This is the outlet half of a one-way valve housing for KF25 vacuum lines. Heights run from its open end face toward the outlet.

- Inlet half: its shoulder meets the end face. It has male M45 × 1.5 from 3 to 9 mm, then a 41.8 mm spigot to 19 mm. An O-ring at 15.9 mm, 43 mm across in its groove before it is squeezed, seals in a 42 H8 bore.
- Pressed-in guide: 40.04 mm across, from 42 to 48 mm. Its spokes, 35 mm across, push toward the outlet with up to 1.1 kN (estimate).
- A 33 mm disc travels between 19 and 29.5 mm; gas needs 490 mm² round it.
- On the axis: a 9 mm sleeve to 52.5 mm and a 6 mm rod to 62 mm.
- Outlet: KF25 flange, ISO 2861.
- Room: 55 mm across, 82 mm long.
- Vacuum inside, −20 to 150 °C.
- Permanent flow mark.
- 1,000 a year.

Everything inside has to share one axis, so I let the bores step down from the open end and turn them in one chucking, from 304 stainless bar. After the thread comes a relief, then a 20° lead-in from 43.5 to 42 mm that gathers the 43 mm O-ring without cutting it. The 42 mm chamber leaves π/4 × (42² − 33²) = 530 mm² round the disc.

The guide seat is 40 mm and ends at a step, open to 33 mm, so the spokes bear on a ledge 1 mm wide. From there a cone narrows to the 25 mm outlet bore by 54 mm, clear of the sleeve.

The barrel is 50 mm across. That leaves 2.3 mm of wall at the thread relief, and 2.0 mm where the flow arrow, milled 0.3 mm deep, crosses it. The second chucking turns the 28 mm neck and the KF25 flange, whose face is at 70 mm.

The part in CadQuery (millimetres):

```python
"""Body."""

from math import radians, tan
import cadquery as cq

FLANGE_D, RIM_T, BACK_ANGLE = 40, 3, 15
RECESS_D, RECESS_H = 26.2, 2.5
PORT_D, NECK_D = 25, 28
LENGTH = 93
BARREL_D, BARREL_L, SHOULDER_ANGLE = 50, 48, 30
BLEND_R, BACK_R, CORNER_R = 1.5, 0.8, 0.5
EDGE = 0.25
BURR = 0.1
INLET_L = 23  # flange face to the seam, at the barrel's lower edge
BODY_L = LENGTH - INLET_L
END_L = (LENGTH - BARREL_L) / 2
BACK_H = (FLANGE_D - NECK_D) / 2 * tan(radians(BACK_ANGLE))
SHOULDER_H = (BARREL_D - NECK_D) / 2 * tan(radians(SHOULDER_ANGLE))
ARROW_Z = 7
ARROW_L = 33
ARROW_W = 1.4
BARB_L, BARB_W = 11, 6.4
ARROW_DEPTH, ARROW_R = 0.3, 0.55
THREAD_D, PITCH, THREAD_Z = 45, 1.5, 9  # four turns engage, as strong as the barrel's wall
RELIEF_W = 2 * PITCH
FEMALE_RELIEF_D = 45.4
CHAMBER_D, LEAD_L, LEAD_ANGLE = 42, 2, 20
LEAD_D = CHAMBER_D + 2 * LEAD_L * tan(radians(LEAD_ANGLE))
LEAD_Z = THREAD_Z + RELIEF_W
GUIDE_SEAT_D, STEP_D, STEP_Z, OUTLET_Z = 40, 33, 48, 54
GUIDE_T = 6
GUIDE_Z = STEP_Z - GUIDE_T


def rim(piece, *circles):
    """The circular edges of the given (diameter, height)."""
    return piece.edges("%CIRCLE").filter(
        lambda e: any(abs(2 * e.radius() - d) < 0.01 and abs(e.Center().z - z) < 0.01 for d, z in circles))


def revolved(*corners):
    """Corners given as (diameter, height), revolved about the z axis."""
    points = [(d / 2, z) for d, z in corners]
    return cq.Workplane("XZ").polyline(points).close().revolve(360, (0, 0, 0), (0, 1, 0))


def flanged_end(length):
    """Barrel, shoulder, neck and KF25 flange, from the seam at z = 0 up to the sealing face."""
    barrel_top, neck_top = length - END_L, length - RIM_T - BACK_H
    end = revolved((PORT_D, 0), (BARREL_D, 0), (BARREL_D, barrel_top), (NECK_D, barrel_top + SHOULDER_H),
                   (NECK_D, neck_top), (FLANGE_D, length - RIM_T), (FLANGE_D, length),
                   (RECESS_D, length), (RECESS_D, length - RECESS_H),  # takes the centering ring
                   (PORT_D, length - RECESS_H))
    end = rim(end, (NECK_D, barrel_top + SHOULDER_H)).fillet(BLEND_R)
    end = rim(end, (NECK_D, neck_top)).fillet(BACK_R)
    end = rim(end, (FLANGE_D, length - RIM_T), (BARREL_D, barrel_top)).fillet(EDGE)
    end = rim(end, (FLANGE_D, length)).chamfer(EDGE)
    return rim(end, (RECESS_D, length), (PORT_D, length - RECESS_H)).chamfer(BURR)


def flow_arrow():
    """The arrow's outline, pointing along +y from the seam."""
    tip = ARROW_Z + ARROW_L
    barbs = tip - BARB_L
    points = [(-ARROW_W / 2, ARROW_Z), (ARROW_W / 2, ARROW_Z), (ARROW_W / 2, barbs), (BARB_W / 2, barbs),
              (0, tip), (-BARB_W / 2, barbs), (-ARROW_W / 2, barbs), (-ARROW_W / 2, ARROW_Z)]
    return cq.Sketch().polygon(points).vertices("<Y or >Y or <X or >X").fillet(ARROW_R).reset()


end, arrow = flanged_end(BODY_L), flow_arrow()

# thread, relief, seal lead-in, chamber, guide seat and outlet cone
bore = revolved((0, 0), (THREAD_D, 0), (THREAD_D, THREAD_Z), (FEMALE_RELIEF_D, THREAD_Z),
                (FEMALE_RELIEF_D, LEAD_Z), (LEAD_D, LEAD_Z), (CHAMBER_D, LEAD_Z + LEAD_L),
                (CHAMBER_D, GUIDE_Z - LEAD_L), (GUIDE_SEAT_D, GUIDE_Z), (GUIDE_SEAT_D, STEP_Z),
                (STEP_D, STEP_Z), (PORT_D, OUTLET_Z), (0, OUTLET_Z))
body = end.cut(bore)
body = rim(body, (GUIDE_SEAT_D, STEP_Z)).fillet(CORNER_R)
body = rim(body, (BARREL_D, 0)).chamfer(BURR)

engraving = (
    cq.Workplane("XZ", origin=(0, ARROW_DEPTH - BARREL_D / 2, 0))
    .placeSketch(arrow)
    .extrude(2 * ARROW_DEPTH)
)

result = body.cut(engraving)
```
